Design the disc for a 33:1 cycloidal gearbox in a small robot arm. Each gearbox holds two, half a turn apart, and we need 1,200 a year, so I want one shape for both places.

The disc rolls inside 33 round PLA teeth, Ø3 on Ø57, and is swung 0.7 mm off centre by a 10 × 15 × 4 bearing pressed into its middle. Six fixed brass pins, Ø5 on Ø30.5, first at 30°, pass through it and keep it from turning. Midway between them pass six fixed posts, each up to 3.7 mm wide, between radius 16.4 and 19.6, and narrower toward the centre.

The two discs share 9.3 mm of axial room. At stall the two discs share 13.9 N m, which puts up to 300 N on one pin. It runs in grease. Whoever assembles it must be able to see that the two discs are set correctly.

One lobe fewer than the teeth gives the ratio: 32 lobes, about Ø55 over their tips. They have 0.1 mm of play at tips and roots, which a print needs to run freely. That and the pin play cost some backlash.

The disc is 4 thick, like its bearing, and printed flat. I choose PETG because it is tougher than PLA: 300 N presses a Ø5 pin onto a strip of its Ø6.6 hole only about 1.4 mm wide and 3.5 long, with about 78 MPa at the middle. Such a strip starts to yield at about 1.7 times PETG's 50 MPa, or 85 MPa, so the hole bears stall with little to spare, and a long stall may dent it. Pin holes are Ø6.6: the pin, twice the throw, and 0.2 of play. Six rounded triangular holes clear the posts by at least 1 mm, which is the throw plus 0.3.

To use one shape twice, the lobes stand a quarter of a pitch off the pin holes. Turned over, the same disc then fits the opposite throw. Two holes beside one pin hole serve as marks, to be set one pin apart. Two equal ones would not show that the pair is right: they would look the same from both faces, and the discs fit only with one of them turned over and its marks shifted the right way round. So one is Ø2 and the other Ø3, which lies 1 mm further in to keep clear of the lobes' roots. The pair is right when the marks are one pin apart with their small holes toward each other. Pin holes and bearing seat have lead-ins, so a first layer squashed wide does not bind there. The lobes have only 0.06 mm of play on their flanks and 0.1 at tips and roots, and at full size a wide first layer could bind on the teeth. So their whole outline stands back 0.25 mm over the first and last 0.25 mm of thickness. It is a plain step, since a slope so low would print as one too, and it leaves 3.5 mm of full lobe to bear on the teeth.

The model, in CadQuery:

```python
"""Cycloidal disc. The lobes stand a quarter pitch off the holes, so the same disc runs on the upper throw turned over, with its marks one pin further clockwise and the small ones toward each other."""

import math
import cadquery as cq

PRESS = 0.06  # interference of the bearing seat, on the diameter; set by a test print
TEETH = 33  # the pins stand still and the ring of teeth turns, so this is the ratio; the discs have one lobe less
TOOTH_PCD = 57
TOOTH_D = 3
THROW = 0.7
PINS, PIN_PCD, PIN_START = 6, 30.5, 30
MESH_PLAY, PIN_PLAY = 0.1, 0.2  # at the lobes' tips and roots (0.06 on the working flanks), and across a pin hole: 1 deg of backlash together; set by a test print, and run in
DISC_EDGE = 0.25  # lead-in of pin holes and bearing seat, and the step by which the lobes stand back at both faces
SLEEVE_D = 5
DISC_T = 4
POCKET_IN, POCKET_OUT, POCKET_W, POCKET_R = 14, 22.5, 11.5, 1.2  # the holes that the posts pass through, to their sharp corners
MARKS = [(2, 24, -6), (3, 23, 6)]  # diameter, radius, and angle from the first pin hole; unequal, to tell the faces apart
DISC_BEARING = (10, 15, 4)  # 6700


def polar(radius, angle):
    return radius * math.cos(math.radians(angle)), radius * math.sin(math.radians(angle))


PIN_AT = [polar(PIN_PCD / 2, PIN_START + 360 / PINS * k) for k in range(PINS)]
POCKET_CORNERS = [(POCKET_IN, 0), (POCKET_OUT, -POCKET_W / 2), (POCKET_OUT, POCKET_W / 2)]


def turned(*outline):
    """A body of revolution about z, from (radius, height) corners."""
    return cq.Workplane("XZ").polyline(outline).close().revolve(360, (0, 0, 0), (0, 1, 0))


def through_hole(d, length, edge):
    """A hole up from z = 0, with a lead-in at both ends."""
    return turned((0, 0), (d / 2 + edge, 0), (d / 2, edge), (d / 2, length - edge), (d / 2 + edge, length), (0, length))


def lobe_point(t, back):
    """On the disc's flank, or so far back from it, where it passes a ring tooth at t radians. The play comes off the pitch radius, which leaves least of it on the working flanks."""
    pitch, swing = TOOTH_PCD / 2 - MESH_PLAY, TEETH * t
    centre = cq.Vector(pitch * math.cos(t) - THROW * math.cos(swing), pitch * math.sin(t) - THROW * math.sin(swing))
    outward = cq.Vector(pitch * math.cos(t) - THROW * TEETH * math.cos(swing), pitch * math.sin(t) - THROW * TEETH * math.sin(swing))
    return centre - outward.normalized() * (TOOTH_D / 2 + back)


def lobed_outline(back=0.0):
    """The disc's outline, or one that stands so far back from it."""
    lobes, arcs = TEETH - 1, 8
    points = [lobe_point(math.pi * k / (lobes * arcs), back) for k in range(2 * arcs * lobes + 1)]
    outline = cq.Wire.assembleEdges([cq.Edge.makeThreePointArc(*points[k:k + 3]) for k in range(0, len(points) - 1, 2)])
    return outline.rotate(cq.Vector(0, 0, 0), cq.Vector(0, 0, 1), 90 / lobes)


# the lobes stand back at both faces, tips, flanks and roots alike
lobes_between = (
    cq.Workplane("XY")
    .add(lobed_outline())
    .toPending()
    .extrude(DISC_T - 2 * DISC_EDGE)
    .translate((0, 0, DISC_EDGE))
)
disc = cq.Workplane("XY").add(lobed_outline(DISC_EDGE)).toPending().extrude(DISC_T).union(lobes_between)

pocket_sketch = cq.Sketch().polygon(POCKET_CORNERS + POCKET_CORNERS[:1]).vertices().fillet(POCKET_R)
pocket = cq.Workplane("XY").placeSketch(pocket_sketch).extrude(DISC_T)
for k in range(PINS):
    disc = disc.cut(pocket.rotate((0, 0, 0), (0, 0, 1), PIN_START + 180 / PINS + 360 / PINS * k))

for mark_d, mark_r, mark_angle in MARKS:
    mark = cq.Workplane("XY").center(*polar(mark_r, PIN_START + mark_angle)).circle(mark_d / 2).extrude(DISC_T)
    disc = disc.cut(mark)

pin_hole = through_hole(SLEEVE_D + 2 * THROW + PIN_PLAY, DISC_T, DISC_EDGE)
for x, y in PIN_AT:
    disc = disc.cut(pin_hole.translate((x, y, 0)))
disc = disc.cut(through_hole(DISC_BEARING[1] - PRESS, DISC_T, DISC_EDGE))

result = disc
```
